Two parallel rails carry the three suction heads of a gripper; design the rail. Lengths are from its middle, heights from its underside.

At both ends it rests on a steel plate, 8 mm thick, with 9 mm holes at ±505, ±532 and ±559 mm on the rail's centreline. Upright faces at ±580 mm close the space. The heads' tops touch the underside. They have M6 threads, 13 mm deep, at ±95.5, ±279.5 and ±470.5 mm, also on the centreline, and are screwed on from above.

Each of these six points pulls down with 190 N when a full row is lifted hard. Sag of 5 mm is allowed, since the heads have soft faces. Every kilogram here is lost to the payload. It is a damp place. Yearly need: 1,000.

Mass counts as payload, so the rail is aluminium. A 30 × 30 mm bar of 6061-T6, 1,150 mm long, weighs 2.8 kg against 8.1 kg in steel. It is sawn, drilled and tapped in a jig, and left bare, since this alloy stands damp. Its length leaves 5 mm at each end.

Six 7 mm holes go right through for M6 screws into the heads. At the ends, three M8 threads each, 19 mm deep, take screws from below through the plates. They stop short of the top.

Between the inner end screws the span is 1,010 mm. The bending in the middle is 570 × 505 − 190 × 845.5 = 127,000 N mm. At the nearest hole, where 23 mm of width remains, that gives 127,000 / 3,450 = 37 MPa. Sag is about 3 mm. A tube with 4 mm walls would weigh 1.3 kg and sag 4.1 mm, which is still allowed, but its walls are too thin for the M8 threads. They are the reason for a solid bar.

The part in FreeCAD (millimetres):

```python
"""Head rail. x runs from one end, so the rail's middle is at x = 575; z = 0 is at half its height, 15 above the underside."""

import math
import FreeCAD as App
import Part
from FreeCAD import Vector


def both(*values):
    return [s * v for v in values for s in (-1, 1)]


PITCH = {3: 0.5, 4: 0.7, 5: 0.8, 6: 1, 8: 1.25, 10: 1.5, 12: 1.75, 16: 2, 20: 1.5, 24: 3}  # coarse, but for M20, which is fine
DRILL_POINT = 140
BAR = 30
RAIL_END = 575
RAIL_SCREWS = (505, 532, 559)
HEAD = (215, 340, 35)
HEAD_PITCH = 375
HEAD_WALL = 24
HEAD_SCREWS = both((HEAD[0] - HEAD_WALL) / 2)


def tapped(x, d, depth):
    """A tapped hole up from the underside: the thread, the drill that it takes and the drill's point."""
    mouth = Vector(x, 0, -BAR / 2)
    r = (d - PITCH[d]) / 2
    deep = depth + 3 * PITCH[d]
    point = r / math.tan(math.radians(DRILL_POINT / 2))
    return [
        Part.makeCylinder(d / 2, depth, mouth),
        Part.makeCylinder(r, deep, mouth),
        Part.makeCone(r, 0, point, mouth + Vector(0, 0, deep)),
    ]


bar = Part.makeBox(2 * RAIL_END, BAR, BAR, Vector(0, -BAR / 2, -BAR / 2))

holes = []
for x in both(*RAIL_SCREWS):
    holes += tapped(RAIL_END + x, 8, 19)
for k in (-1, 0, 1):
    for x in HEAD_SCREWS:
        holes.append(Part.makeCylinder(7 / 2, BAR + 2, Vector(RAIL_END + k * HEAD_PITCH + x, 0, -BAR / 2 - 1)))

result = bar.cut(holes).removeSplitter()
Part.show(result)
```
